- The dark eye band of a toy robot: two blue lamps behind it must shine through, while the inside of the head stays hidden.
- Coordinates: x from the head's centre plane, z above the floor, y forward from the head's seam.
- It closes an eye opening that spans x ±18.5 and z 298 to 319 in the front shell, from inside.
- The shell's inner face is curved both ways and supplied as data.
- Two pegs, about 3.14 mm where they leave that face, stand straight back at x ±6, z 294.5. Their distance may vary by 0.13 mm.
- Lamp board: front face at y 18. Its two posts, 5 mm across, stand at x ±10, z 323.5.
- Two screw posts below, 6 mm across, at x ±12.5, z 286.
- A child will push a finger against it.
- Yearly need: 100,000.

Smoked polycarbonate passes the lamps' light, hides the board and takes a finger's push without cracking. Injection moulding gives the double curve directly.

The visor is a 1.4 mm shell that follows the head's inner face with 0.1 mm between them. It is about 40 mm wide and runs from z 291 to 320.4. The top overlaps the opening by 1.4 mm and still passes under the lamp board's posts. The bottom overlaps by 7 mm, which makes room for the pegs outside the visible area. The rear edges end at y 19.1, 1.1 mm before the board.

One peg enters a round hole with about 0.06 mm of play. The other enters a slot 0.4 mm longer than it is wide, along the line between the pegs, which takes up the 0.13 mm of scatter. Glue then holds the visor in the shell.

The model, in CadQuery:

```python
"""Visor."""

import math
import cadquery as cq

WALL = 1.8
DRAFT = math.tan(math.radians(1.5))
FINE_DRAFT = math.tan(math.radians(0.6))  # bosses, ribs and bores
PEG_D, PEG_PLAY = 3.2, 0.06
SLOT_TRAVEL = 0.4  # by which a slot for a second peg or pin is longer than wide


def heading(a, b):
    return math.degrees(math.atan2(b[1] - a[1], b[0] - a[0]))


def evenly(points, measure, count):
    """count + 1 points along a fine run of points, at even steps of the measure."""
    run = [0]
    for step in measure:
        run.append(run[-1] + step)
    out = []
    for k in range(count + 1):
        s = run[-1] * k / count
        i = min(sum(r <= s for r in run), len(points) - 1)
        t = (s - run[i - 1]) / (run[i] - run[i - 1])
        out.append(tuple(u + (v - u) * t for u, v in zip(points[i - 1], points[i])))
    return out


def paces(curve, bend):
    """The steps along a plane curve, counted longer where it bends."""
    ways = [math.radians(heading(a, b)) for a, b in zip(curve, curve[1:])]
    return [math.hypot(math.dist(a, b), bend * ((w - v + math.pi) % math.tau - math.pi)) for a, b, v, w in zip(curve, curve[1:], ways[:1] + ways, ways)]


class Skin:
    """The smooth outside of a link, of which this is the front half; it parts at y = 0.
    A row is (z, x from, to, y from, to, fullness), even about x = 0; fullness 2 is an ellipse and 6 nearly square.
    An end is (depth, fullness) for a dome or (radius, 0) for a flat."""

    def __init__(self, rows, start, end):
        self.rows, self.ends = rows, (start, end)

    def row(self, s):
        rows = self.rows
        rates = [[(v - u) / (b[0] - a[0]) for u, v in zip(a, b)] for a, b in zip(rows, rows[1:])]
        slopes = [rates[0], *([2 * p * q / (p + q) if p * q > 0 else 0 for p, q in zip(a, b)] for a, b in zip(rates, rates[1:])), rates[-1]]
        k = min(max(sum(r[0] <= s for r in rows) - 1, 0), len(rows) - 2)
        h = rows[k + 1][0] - rows[k][0]
        t = (s - rows[k][0]) / h
        return [(1 + 2 * t) * (1 - t) ** 2 * a + t * (1 - t) ** 2 * h * p + t * t * (3 - 2 * t) * b + t * t * (t - 1) * h * q
                for a, b, p, q in zip(rows[k], rows[k + 1], slopes[k], slopes[k + 1])]

    def closing(self, how, tip, way):
        """The rows of a closed end, from its tip inward."""
        depth, power = how
        for k in range(60):
            f = math.sin(math.radians(1.5 * k))
            f = 0.15 + 0.85 * f if power else f
            r = self.row(tip + way * depth * (1 - (1 - f ** (power or 2)) ** (1 / (power or 2))))
            yield (r[0], *(v * f if power else v - math.copysign(depth * (1 - f), v) for v in r[1:5]), r[5])

    def stations(self):
        (start, end), first, last = self.ends, self.rows[0][0], self.rows[-1][0]
        a, b = first + start[0], last - end[0]
        fine = [*self.closing(start, first, 1), *(self.row(a + (b - a) * k / 200) for k in range(201)), *list(self.closing(end, last, -1))[::-1]]
        measure = paces([(r[0], (r[2] - r[1] + r[4] - r[3]) / 4) for r in fine], 9)
        return evenly(fine, measure, min(max(round(sum(measure) / 4), 20), 44))

    def net(self):
        """Points on the front half, with their outward normals."""
        first, last = self.rows[0][0], self.rows[-1][0]
        net = []
        for s, v0, v1, w0, w1, n in self.stations():
            half, high, curve = (v1 - v0) / 2, abs(w0), []
            for k in range(241):
                c, r = -math.cos(math.pi * k / 240), math.sin(math.pi * k / 240)
                size = (abs(c) ** n + abs(r) ** n) ** (-1 / n)
                curve.append(((half - min(DRAFT * high, half / 4) * r * size) * c * size, high * r * size))
            net.append([cq.Vector(v, -w, s - DRAFT * w * (2 * s - first - last) / (last - first))
                        for v, w in evenly(curve, paces(curve, (v1 - v0 + 2 * high) / 14), 24)])
        normals = []
        for i, line in enumerate(net):
            below, above = net[max(i - 1, 0)], net[min(i + 1, len(net) - 1)]
            normals.append([(line[min(j + 1, 24)] - line[max(j - 1, 0)]).cross(above[j] - below[j]).normalized() for j in range(25)])
        return net, normals

    def solid(self, wall=0):
        """The front half as a solid, smaller by wall; it runs a little past the parting."""
        net, normals = self.net()
        down = cq.Vector(0, 0.2, 0)
        sections = []
        for i, line in enumerate(net):
            points = [p - n * wall for p, n in zip(line, normals[i])]
            points = [points[0] * 2 - points[1] + down, *points, points[-1] * 2 - points[-2] + down]
            if i in (0, len(net) - 1):
                origin = points[0]
                normal = (points[13] - origin).cross(points[-1] - origin).normalized()
                points = [p - normal * (p - origin).dot(normal) for p in points]
            sections.append(cq.Wire.assembleEdges([
                cq.Edge.makeSpline(points, parameters=list(range(27))),
                cq.Edge.makeLine(points[-1], points[0]),
            ]))
        return cq.Solid.makeLoft(sections)

    def reach(self, x, z, wall=0):
        """The level at which a line along y leaves the front half."""
        line = cq.Edge.makeLine(cq.Vector(x, 0, z), cq.Vector(x, -60, z))
        return min(v.Y for v in line.intersect(self.solid(wall)).Vertices())


HEAD = Skin([
    (278, -14, 14, -28, 14, 2.3),
    (286, -20, 20, -33, 18, 2.3),
    (297, -24, 24, -35, 23, 2.5),
    (309, -25, 25, -34, 27, 2.6),
    (320, -25, 25, -33, 27, 2.4),
    (340, -25, 25, -31, 27, 2.2)], start=(3, 0), end=(24, 2))

VISOR_PEGS = [(6, 294.5), (-6, 294.5)]
VISOR_WIDTH, VISOR_BOTTOM, VISOR_TOP = 50, 291, 320.4
VISOR_BACK, VISOR_FRONT = -19.1, -44


def make_visor():
    """A hole and a slot take the head's pegs. Here y runs to the rear, so the visor lies at negative y."""
    (hole, slot), start = VISOR_PEGS, HEAD.reach(*VISOR_PEGS[0], WALL) - 3

    length, height = VISOR_BACK - VISOR_FRONT, VISOR_TOP - VISOR_BOTTOM
    growth = 2 * FINE_DRAFT * length
    outline = (
        cq.Workplane("XZ", origin=(0, VISOR_BACK, (VISOR_BOTTOM + VISOR_TOP) / 2))
        .rect(VISOR_WIDTH, height)
        .workplane(offset=length)
        .rect(VISOR_WIDTH + growth, height + growth)
        .loft(ruled=True)
    )

    d, depth = PEG_D + PEG_PLAY, -10 - start
    end = d - 2 * FINE_DRAFT * depth
    bore = cq.Solid.makeCone(d / 2, end / 2, depth, cq.Vector(hole[0], start, hole[1]), cq.Vector(0, 1, 0))
    # A slot along x, which takes up the scatter of a pin's distance from its fellow.
    oval = (
        cq.Workplane("XZ", origin=(slot[0], start, slot[1]))
        .slot2D(d + SLOT_TRAVEL, d)
        .workplane(offset=-depth)
        .slot2D(end + SLOT_TRAVEL, end)
        .loft(ruled=True)
    )

    return (
        cq.Workplane(obj=HEAD.solid(WALL + 0.1))
        .intersect(outline)
        .cut(cq.Workplane(obj=HEAD.solid(WALL + 1.5)))
        .cut(cq.Workplane(obj=bore))
        .cut(oval)
    )


result = make_visor()
```
